A robot's aluminium forearm rolls in front of a greased bearing, and a rubber lip seal keeps the grease in. Aluminium would wear under the lip, so the seal needs a running surface of its own.

Measured rearward from the forearm's disc face:
- Forearm hub: Ø92.08 mm, 7 mm long.
- Lip seal 100 × 120 × 8, fixed in the housing from 1 to 9 mm, with its lip at about 7 mm.
- Fixed reducer case: Ø90 from 8 mm onward, not to be touched.
- Fixed screw heads on a Ø102 circle, from 12 mm onward, not to be touched.

The forearm is pushed into the seal from the front, with this part already on it. It rolls ±180° at up to 330°/s, in grease on one side and shop dust on the other, at 5 to 40 °C. Nothing may leak between this part and the hub. Make 400 a year.

Dust under a lip wears a groove, so the track is C45 steel, turned from tube, hardened and ground. The lip runs at only 0.29 m/s (5.76 rad/s × 50 mm), so heat is no concern.

The bore is 92.00 mm, which leaves 0.08 mm of interference on the hub. That both holds the ring and seals it, with no screws or glue. Aluminium shrinks more than steel in the cold, but 15 °C below room temperature costs only about 0.016 mm of the grip. A 0.5 mm chamfer in the bore starts it on the hub.

At 11 mm long, the ring stops 1 mm short of the screw heads and passes round the reducer case with 1 mm to spare. The full 100 mm diameter runs for 8 mm, past the lip's line at 7. The last 3 mm taper by 1.2 mm a side, so the leading end opens the lip gently as the forearm goes in.

The part in FreeCAD (millimetres):

```python
"""Seal sleeve."""

import FreeCAD as App
import Part
from FreeCAD import Vector

LEAD = 0.5  # lead-in chamfer
ROOT_HUB_D = 92
TRACK_L, TRACK_CONE = 11, (1.2, 3)  # hardened sleeve under the J4 seal
J4_SEAL = (100, 120, 8)

track_r = J4_SEAL[0] / 2
cone_z = TRACK_L - TRACK_CONE[1]
sleeve = Part.makeCylinder(track_r, cone_z)
sleeve = sleeve.fuse(Part.makeCone(track_r, track_r - TRACK_CONE[0], TRACK_CONE[1], Vector(0, 0, cone_z)))

# A bore with a lead-in at its mouth
bore_r = ROOT_HUB_D / 2
sleeve = sleeve.cut(Part.makeCylinder(bore_r, TRACK_L))
sleeve = sleeve.cut(Part.makeCone(bore_r + LEAD, bore_r, LEAD))

result = sleeve.removeSplitter()
Part.show(result)
```
